Users can reach the back of a syringe tower's upper column, and it needs closing off. The column's rear plate is 172 mm wide and its top is 310 mm above the bench. Two standoffs with M4 threads project 10 mm from that plate on its centreline, at heights of 200 and 280 mm. Syringe holders stick out at the column's sides to 95 mm from the middle, and end 17 mm in front of the plate's rear face. Below, a motor housing's top lies at 170 mm. There is no load beyond handling and wiping, and the cover must come off for service from behind. At two a robot, 60 are needed a year.

A shallow hood with no load is a job for vacuum-forming: 2.5 mm ABS, with 3° of draft and 8 mm corner radii. The hood is open at its lower end, so I form two as one closed tray, lower ends together, and saw them apart. One pull then gives both covers for a robot.

The rim is 188 mm wide, and its top is 314 mm above the bench. Its back wall lies on the standoffs, which makes the hood 28.5 mm deep. It ends 16 mm in front of the plate's rear face, 1 mm behind the syringe holders, so a syringe can be changed with the cover on.

The lower edge is at 170.5 mm, a gap of 0.5 over the motor housing. Two 4.5 mm holes take M4 screws into the standoffs, and the cover comes straight off to the rear.

The model, in CadQuery:

```python
"""Column cover. Its origin lies on the bench under the middle of the tower's front, with y to the rear; the rear plate's rear face is at y = 156."""

import math
import cadquery as cq

CLEARANCE = {2: 2.4, 2.5: 2.9, 3: 3.4, 4: 4.5}
COVER_W = 266
COVER_D = 40
SEAM = 0.5
WALL, DRAFT = 2.5, 3
FRAME_Y = (COVER_D, 152)
PLATE_T = 4
COLUMN_REAR = FRAME_Y[1] + PLATE_T
STANDOFF_L = 10
HOUSING_TOP = 170
HOUSING_REAR = 184
HOOD_W, HOOD_TOP, HOOD_Y, HOOD_R = 188, 314, (140, COLUMN_REAR + STANDOFF_L + WALL), 8
HOOD_SCREWS = [(0, 200), (0, 280)]
RIGHT = (1, 0, 0)
REAR = (0, 1, 0)


def drafted(plane, width, height, depth):
    """A block that narrows by the draft from its rim on the plane."""
    less = 2 * depth * math.tan(math.radians(DRAFT))
    return (
        cq.Workplane(plane)
        .rect(width, height)
        .workplane(offset=depth)
        .rect(width - less, height - less)
        .loft(ruled=True)
    )


def column_cover_form(wall=0, skirt=0):
    """The outside of a formed cover, or with wall its inside; skirt runs it on past the rim."""
    grow = 2 * skirt * math.tan(math.radians(DRAFT)) - 2 * wall / math.cos(math.radians(DRAFT))
    rim = cq.Plane((0, HOOD_Y[0] - skirt, HOUSING_TOP), RIGHT, REAR)
    width, height = HOOD_W, 2 * (HOOD_TOP - HOUSING_TOP)
    depth = HOOD_Y[1] - HOOD_Y[0]
    return (
        drafted(rim, width + grow, height + grow, depth - wall + skirt)
        .edges("not <Y")
        .fillet(HOOD_R - wall)
    )


def make_column_cover():
    housing = cq.Workplane("XY").box(
        COVER_W, HOUSING_REAR, HOUSING_TOP + SEAM, centered=(True, False, False)
    )
    screw_holes = (
        cq.Workplane("XZ", origin=(0, HOOD_Y[1], 0))
        .pushPoints(HOOD_SCREWS)
        .circle(CLEARANCE[4] / 2)
        .extrude(WALL)
    )
    return column_cover_form().cut(column_cover_form(WALL, 1)).cut(housing).cut(screw_holes)


result = make_column_cover()
```
